Design the lower arm of a steering knuckle for a 1-tonne robot vehicle; 12 are needed a year. Take the kingpin axis as datum, x toward the wheel and y toward the vehicle's middle. The arm joins the knuckle's upright steel plate, whose face is at x = 32, and takes the M12 thread of the lower kingpin screw at the origin. A tie rod is held by an M10 screw at (-85, 160), with its middle 10 mm below the arm's underside. On some knuckles an actuator pushes at (-40, 135) with up to 4 kN across the arm, 25 mm above its top face, through a 32 mm round boss, 15 mm high and tapped M10, that is welded on top there. A fixed 12 mm plate stands at x = -110 to -122 and reaches to y = 58 on either side. The arm must swing 31° inboard round that plate's edge, where the head of an adjustable M8 x 25 screw, standing 14 mm out of the arm, stops it. Road dirt and water reach it.

A straight arm from kingpin to tie rod would run into the fixed plate at full lock, so I crank it: it goes out along y first and then turns inboard behind the plate's edge. That is a flat shape, so it is laser cut from 15 mm S355, then drilled and tapped, and welded to the knuckle plate along a 90 mm root. It is painted after welding, to keep rust off, with its threads plugged and the screws' seats masked: paint under a screw's shoulder creeps, and the screw works loose.

The neck is about 40 mm wide. With 4 kN at the actuator's hole, 65 mm further out, it sees 260 N m over 4,000 mm³, or 65 MPa in its plane. The push lies 32.5 mm above the arm's middle, so it also twists the neck with 130 N m, or 55 MPa of shear. Together that makes at most 115 MPa. If the far wheel sticks, the tie rod holds back with 3.4 kN, 17.5 mm below the arm's middle. The bending then falls to 11 MPa, but the twist grows to 189 N m, or 80 MPa of shear. That makes about 140 MPa, two fifths of S355's yield. That lets one shape serve with or without an actuator.

The edge that faces the fixed plate is cut at 31°, so it lies parallel to the plate's edge at full lock and the M8 stop screw meets it squarely. Its thread runs 21 mm deep into the 15 mm edge. At least 13 mm of steel surrounds the tie rod's hole.

CAD program (build123d, mm):

```python
"""Steering arm. Cranked, so that it reaches round the axle hanger at full lock."""

from build123d import *

class Sizes:
    """Named sizes that belong together."""

    def __init__(self, **sizes):
        vars(self).update(sizes)


PITCH = {3: 0.5, 4: 0.7, 5: 0.8, 6: 1, 6.35: 1.27, 8: 1.25, 10: 1.5, 12: 1.75, 16: 2, 30: 3.5}
KINGPIN_X, STEER_ANGLE = 380, 31  # the inner wheel on its stop; the controller steers to 30
STOP_BOLT = Sizes(d=8, length=25, head=5.3, nut=4, across=13, stand=14, thread=21)  # in each steering arm: set on assembly, it meets the hanger's edge
HANGER_X = 258
HANGER_T = 12
HANGER_W = 116
LUG_T = 15
KNUCKLE_FACE = 32
TIE_AT = (85, 160)
RAM_AT = (40, 135)
UP = (Align.CENTER, Align.CENTER, Align.MIN)
CUT = Mode.SUBTRACT


def at(origin, x_dir=(1, 0, 0), z_dir=(0, 0, 1)):
    return Location(Plane(origin, x_dir, z_dir))


def boss(d, z0, z1, mode=Mode.ADD):
    with Locations((0, 0, min(z0, z1))):
        Cylinder(d / 2, abs(z1 - z0), align=UP, mode=mode)


def bore(d, z0, z1):
    boss(d, z0, z1, CUT)


def holes(places, d, depth):
    """Holes that go down from each place."""
    with Locations(*places):
        bore(d, 0, -depth)


def tapped(places, d, depth):
    """Blind threads, drilled three pitches deeper."""
    holes(places, d, depth)
    holes(places, d - PITCH[d], depth + 3 * PITCH[d])


def rounds(places, d, mode=CUT):
    with Locations(*places):
        Circle(d / 2, mode=mode)


def outline(points, plane=Plane.XY):
    """A closed outline through (x, y) or (x, y, corner radius)."""
    turn = sum(a[0] * b[1] - b[0] * a[1] for a, b in zip(points, [*points[1:], points[0]]))
    with BuildSketch() as sketch:
        Polygon(*[p[:2] for p in points[:: 1 if turn > 0 else -1]], align=None)
        for x, y, radius in (p for p in points if len(p) > 2 and p[2]):
            fillet(sketch.vertices().sort_by_distance((x, y, 0))[0], radius)
    return plane * sketch.sketch.face()


def stop_seat():
    """On the steering arm's edge that faces the hanger's at full lock, looking at it."""
    return Rot(0, 0, -STEER_ANGLE) * at((HANGER_X + HANGER_T / 2 - KINGPIN_X, HANGER_W / 2 + STOP_BOLT.stand, LUG_T / 2), (1, 0, 0), (0, -1, 0))


tie, ram = (-TIE_AT[0], TIE_AT[1]), (-RAM_AT[0], RAM_AT[1])
tip = [(*tuple((stop_seat() * Pos(along, 0, back)).position)[:2], 14) for along, back in ((-58, -40), (-58, 0), (16, 0))]
with BuildPart() as arm:
    with BuildSketch():
        add(outline([(KNUCKLE_FACE, -45), (KNUCKLE_FACE, 45), (-2, 70, 30), (ram[0] + 26, ram[1] + 26, 25), *tip, (-24, -22, 20)]))
        rounds([(0, 0)], 12)
        rounds([tie, ram], 10)
    extrude(amount=LUG_T)
    tapped([stop_seat()], STOP_BOLT.d, STOP_BOLT.thread)

result = arm.part
```
